- Joins a welding torch and a camera head to a robot's crash sensor. Origin: the tool flange's centre; x forward, z up; all holes square to the x–z plane.
- Sensor, near face: M6 screws at (101, 8) and (118, −7); 5 mm pins at (101, −7) and (118, 8).
- Torch, same face: M5 screws at (217.1, 89.5), (199.3, 92.0), (210.7, 44.0), (192.9, 46.5), reaching 9 mm past that face; 5 mm pins at (208.2, 90.8), (201.8, 45.2).
- Camera head, far face: M4 screws at (140.9, 12.7), (157.8, 80.6), (218.5, −6.6), (235.4, 61.3).
- The wire's end, at (444, 0), must return to its place after a torch change. The sensor trips at 30 N.
- Torch 0.9 kg. Spatter. 20 a year.

All three units bolt to parallel faces, so a flat plate does the job, and its hole pattern sets the torch's angle. Bent or welded brackets would add angle errors at the wire's end.

I cut it from 12 mm 6061-T6. The torch screws reach 9 mm in, so the plate itself holds their threads and needs no nuts. Strength is no issue: 30 N at the wire bends the neck of the plate at x = 125 with 30 × 319 N mm, about 5 MPa. The thickness serves threads and stiffness.

The outline, 152 × 116 mm, is cut close round the holes; the thinnest rim, at an upper torch screw, is about 3.4 mm. Torch and sensor each get two reamed 5 mm holes for a round and a diamond pin, so screw clearance cannot shift the wire. The sensor's screws pass through 6.6 mm holes. M4 and M5 threads run right through.

CAD program (CadQuery, mm):

```python
"""Torch bracket, drawn flat: x and y here are the brief's x and z. The far face lies on z = 0, the near face on z = 12."""

import cadquery as cq

CLEAR = {3: 3.4, 4: 4.5, 5: 5.5, 6: 6.6, 8: 9, 10: 11, 12: 13.5, 16: 17.5, 20: 22}

TORCH_TILT = 8
HEAD_TILT = 14
TORCH_CLAMP = (205, 68)
W_HEAD = (128, 52)
BRACKET_T = 12
NOSE_SCREWS = [(101, 8), (118, -7)]
TORCH_DOWELS, NOSE_DOWELS, BRACKET_DOWEL = [(0, -23), (0, 23)], [(101, -7), (118, 8)], (5, 16)  # they keep the wire's end in its place

points = [(93, -16), (232, -16), (245, 0), (245, 96), (150, 100), (93, 14)]
t = BRACKET_T
r = 6

# The tilted frames of the torch clamp and the wire head on the bracket
torch_side = cq.Workplane("XY", origin=(*TORCH_CLAMP, 0)).transformed(rotate=(0, 0, -TORCH_TILT))
head_side = cq.Workplane("XY", origin=(*W_HEAD, 0)).transformed(rotate=(0, 0, -HEAD_TILT))

torch_screws = torch_side.rect(18, 46, forConstruction=True).vertices().circle(5 / 2).extrude(t)
head_screws = head_side.center(62, 0).rect(80, 70, forConstruction=True).vertices().circle(4 / 2).extrude(t)
torch_dowels = torch_side.pushPoints(TORCH_DOWELS).circle(BRACKET_DOWEL[0] / 2).extrude(t)
nose_dowels = cq.Workplane("XY").pushPoints(NOSE_DOWELS).circle(BRACKET_DOWEL[0] / 2).extrude(t)
nose_screws = cq.Workplane("XY").pushPoints(NOSE_SCREWS).circle(CLEAR[6] / 2).extrude(t)

plate = (
    cq.Workplane("XY")
    .polyline(points)
    .close()
    .extrude(t)
    .edges("|Z")
    .fillet(r)
    .cut(nose_screws)
    .cut(torch_screws)
    .cut(head_screws)
    .cut(nose_dowels)
    .cut(torch_dowels)
)

result = plate
```
